The head of a humanoid robot turns on a drive that stands on top of the torso frame. This part carries that drive and a laser scanner, and ties the frame's two sides together. Datum: the body's centre line, y to the rear, z at the part's underside.

- Side plates: inner faces at x ±48. M4 screws come through them at y −48, 60 and 76, z 4, and reach 6 inward.
- Neck drive, from above at y 12: cap 49.96 dia, reaching 5.5 down; four M3 from below on a 57 circle, the first at 45°. A lid closes the cap from below: 49.4 dia, 1.6 thick, with a cable hood 4.6 high.
- Scanner, on top: 38 square, centred at y −56; M3 from below at (−15, −71) and (15, −41).
- Its 2 mm lead drops past at x 41, y −73.
- Shoulder openings in the side plates, 60 dia at y −5: leave the 4 mm beside them free.
- Load: a head of about 3 kg, 23 N m peak about the neck axis.
- Sixty a year.

All the interfaces lie in one plane or in its two edges, so a milled 7075-T6 plate does the job. The edges decide the thickness: an M4 thread in the edge needs metal on both sides, and 8 mm leaves 2 above and below. The threads are 8 deep for screws that reach in 6.

The plate fills the 96 between the side plates and runs from y −80 to 84, so three screws a side hold the frame square. A 50 mm bore takes the drive's cap and lid, and 8 mm of plate hides their 7.1. Only the lid's cable hood stands out below, by 3.7.

Beside the shoulder openings the edges are notched 5 deep and 64 long. That still leaves 18 of metal to the drive's bore, ample for 23 N m. The front corners are cut at 45°, which gives the scanner's lead a way down. A 60 × 22 window at the back takes out weight where nothing is mounted. Inner corners have radii for the cutter.

The model, in CadQuery:

```python
"""Neck plate, drawn at its height in the robot: the underside, z 0 in the brief, lies at z 1321 here."""

import cadquery as cq

SHOULDER_Y = -5
NECK_Y = 12
FAR = 600  # clear of any piece
PITCH = 0.7  # M4
CLEAR = 3.4  # M3
HEAD_D = 5.5  # M3

# Twist drive
TWIST_PCD, TWIST_COUNT = 57, 4
TWIST_NOSE = TWIST_PCD - HEAD_D - 1.5

FRAME_X = 48
NECK_PLATE_Z, NECK_PLATE_THICK = 1321, 8
NECK_SCREWS = [(y, NECK_PLATE_Z + NECK_PLATE_THICK / 2) for y in (-48, 60, 76)]
SCANNER_Y, SCANNER_SCREWS = -56, [(-15, -15), (15, 15)]

top = NECK_PLATE_Z + NECK_PLATE_THICK
base = cq.Workplane("XY", origin=(0, 0, NECK_PLATE_Z))

plate = (
    base.polyline([(FRAME_X, 84), (FRAME_X, -56), (24, -80), (-24, -80), (-FRAME_X, -56), (-FRAME_X, 84)])
    .close()
    .extrude(NECK_PLATE_THICK)
    .edges("|Z")
    .edges("<Y")
    .fillet(6)
)

window = base.center(0, 65).rect(60, 22).extrude(NECK_PLATE_THICK).edges("|Z").fillet(8)
plate = plate.cut(window)

for s in (1, -1):
    notch = (
        base.center(s * (43 + FAR) / 2, SHOULDER_Y)
        .rect(FAR - 43, 64)
        .extrude(NECK_PLATE_THICK)
        .edges("|Z")
        .fillet(4.5)
    )
    plate = plate.cut(notch)

# The bore and screw holes by which the plate takes the drive's nose
plate = (
    plate.faces(">Z")
    .workplane(origin=(0, NECK_Y, top))
    .hole(TWIST_NOSE)
    .polarArray(TWIST_PCD / 2, 180 / TWIST_COUNT, 360, TWIST_COUNT)
    .hole(CLEAR)
)

plate = (
    plate.faces(">Z")
    .workplane(origin=(0, SCANNER_Y, top))
    .pushPoints(SCANNER_SCREWS)
    .hole(CLEAR)
)

# Blind threads; the tap drill runs three pitches deeper.
for s in (1, -1):
    edge = cq.Workplane("YZ", origin=(s * FRAME_X, 0, 0)).pushPoints(NECK_SCREWS)
    plate = plate.cut(edge.circle(4 / 2).extrude(-s * 8))
    plate = plate.cut(edge.circle((4 - PITCH) / 2).extrude(-s * (8 + 3 * PITCH)))

result = plate
```
